When a spraying drone is folded for the road, each arm must be held against its neighbour's hinge and come free with a pull of the hand. The holder is fixed by one upright M4 screw between two ears, 34 mm apart. The folded arm is a level 40 mm tube that passes 69 mm from the screw's axis, square to the line between them and at the ears' mid-height, and is pushed in along that line. A motor pod begins 13.6 mm along the tube from that line. Holding force should lie between about 15 and 50 N, damp or dry, over years of use outdoors. Four a machine make 12,000 a year.

Holding and letting go by hand suggests a spring snap, and nylon can be the spring. Unfilled PA6 suits it: a glass-filled grade is about three times as stiff and would pull about three times as hard. Sunlight makes plain nylon brittle, so the grade must be black and UV-stabilised.

The jaws are a C of 5.2 mm thickness round the 40 mm tube, with a 36 mm mouth. Each gives way by 2 mm as the tube passes, at an estimated strain of 0.9 %. That should hold 18 N damp and 45 N dry, to be tested. The lips flare outward to lead the tube in. The C is 17 mm wide and so stays clear of the pod.

An arm joins the jaws to the screw. It narrows from 32 mm at the boss to a 12 mm neck, which leaves the jaws free to bend. Pockets from both faces leave a 2.4 mm web between ribs, so most of the arm cools evenly; its two corners beside the neck are about 5 mm thick and cool as slowly as the jaws. The jaws need their 5.2 mm as springs; they take over four times as long to cool as the web, and set the moulding's cycle. The 34 mm screw hole is cored from both ends.

The part in build123d (millimetres):

```python
"""Arm clip. The screw's axis is z; the jaws take the next arm at x = CLIP_REACH."""

import math
from build123d import *

PIVOT_R, PIVOT_OFF = 259, 28  # hinge pin: out from the machine's centre along the unfolded arm's axis, and beside that axis
FOLD = 126
DRAFT = 0.6
CLEAR = {3: 3.4, 4: 4.5, 5: 5.5}
TUBE_D = 40
TUBE_R = TUBE_D / 2
CLIP_AT = (13, -31)
CLIP_T = 10
CLIP_Z = 17
CLIP_JAW = 5.2
CLIP_MOUTH = 36
JAW_W, JAW_NECK = 17, 6  # the jaws hold 18 N damp and 45 N dry, and open by 2 each at 0.9 % of strain
UP = Vector(0, 0, 1)
STAND = (Align.CENTER, Align.CENTER, Align.MIN)
CUT = Mode.SUBTRACT


def tan(degrees):
    return math.tan(math.radians(degrees))


def polar(radius, degrees):
    return radius * math.cos(math.radians(degrees)), radius * math.sin(math.radians(degrees))


def outline(points, plane=Plane.XY, radius=0):
    with BuildSketch(plane) as sketch:
        Polygon(*points, align=None)
        if radius:
            fillet(sketch.vertices(), radius)
    return sketch.sketch


def oblong(u0, u1, v0, v1, plane=Plane.XY, radius=0):
    return outline([(u0, v0), (u1, v0), (u1, v1), (u0, v1)], plane, radius)


def rod(at, along, d, length, end_d=None, mode=Mode.ADD):
    with Locations(Plane(at, z_dir=along)):
        if end_d:
            Cone(d / 2, end_d / 2, length, align=STAND, mode=mode)
        else:
            Cylinder(d / 2, length, align=STAND, mode=mode)


def plain(at, along, d, depth, **more):
    return dict(at=tuple(at), along=tuple(along), d=d, depth=depth, **more)


def core_out(holes):
    """Plain holes that pins of the mould form."""
    for hole in holes:
        rod(hole["at"], hole["along"], hole["d"], hole["depth"], hole.get("end_d"), mode=CUT)


FOLDED = Pos(0, PIVOT_OFF, 0) * Rot(0, 0, FOLD) * Pos(0, -PIVOT_OFF, 0)
NEIGHBOUR = Pos(-PIVOT_R, 0, 0) * Rot(0, 0, -90) * Pos(PIVOT_R, 0, 0) * FOLDED  # the folded arm that the clip holds, seen from the hinge that carries the clip
CLIP_REACH = (NEIGHBOUR.inverse() * Pos(*CLIP_AT, 0)).position.Y
CLIP_HOLES = [plain((0, 0, side * CLIP_Z), (0, 0, -side), CLEAR[4], CLIP_Z, end_d=4.15) for side in (1, -1)]
TOWARD_PIN = Plane((0, 0, 0), x_dir=(1, 0, 0), z_dir=(0, 1, 0))


def jaw_section(y):
    """The C of the two jaws with its lead-in, thinned by the draft at y."""
    inset = abs(y) * tan(1)
    inner, outer = TUBE_R + inset, TUBE_R + CLIP_JAW - inset
    catch = math.degrees(math.asin(CLIP_MOUTH / TUBE_D))
    lip = [polar(inner, catch), (16 - inset, TUBE_R + 1 + inset), (16 - inset, TUBE_R + 4 - inset), polar(outer, catch)]
    with BuildSketch(Plane.XZ.offset(y).shift_origin((CLIP_REACH, -y, 0))) as section:
        with BuildLine():
            for side in (1, -1):
                Polyline(*[(x, side * z) for x, z in lip])
            for (x, z), r in ((lip[0], inner), (lip[-1], outer)):
                ThreePointArc((x, z), (-r, 0), (x, -z))
        make_face()
    return section.sketch


saddle = [(CLIP_REACH - TUBE_R - x, side * JAW_NECK) for x, side in ((CLIP_JAW + 1, -1), (2, -1), (2, 1), (CLIP_JAW + 1, 1))]
with BuildPart() as clip:
    with BuildSketch(Plane.XZ) as side:
        Polygon((0, 1 - CLIP_Z), (14, 1 - CLIP_Z), (32, -12), *saddle, (32, 12), (14, CLIP_Z - 1), (0, CLIP_Z - 1), align=None)
    extrude(side.sketch, CLIP_T / 2, taper=DRAFT, both=True)
    rod((0, 0, -CLIP_Z), UP, CLIP_T + 0.4, 2 * CLIP_Z)
    for face in (Plane.XZ, TOWARD_PIN):  # pockets between ribs
        for start, end, high in ((4.5, 13.3, 13.5), (15.6, 24.4, 11.7), (26.8, 34, 8.8), (36.3, CLIP_REACH, 4)):
            for low, top in ((-high, -1), (1, high)) if high > JAW_NECK else ((-high, high),):
                extrude(oblong(start, end, low, top, face.offset(1.2)), CLIP_T / 2, taper=-2, mode=CUT)
    loft([jaw_section(y) for y in (-JAW_W / 2, 0, JAW_W / 2)], ruled=True)
    core_out(CLIP_HOLES)

result = clip.part
```
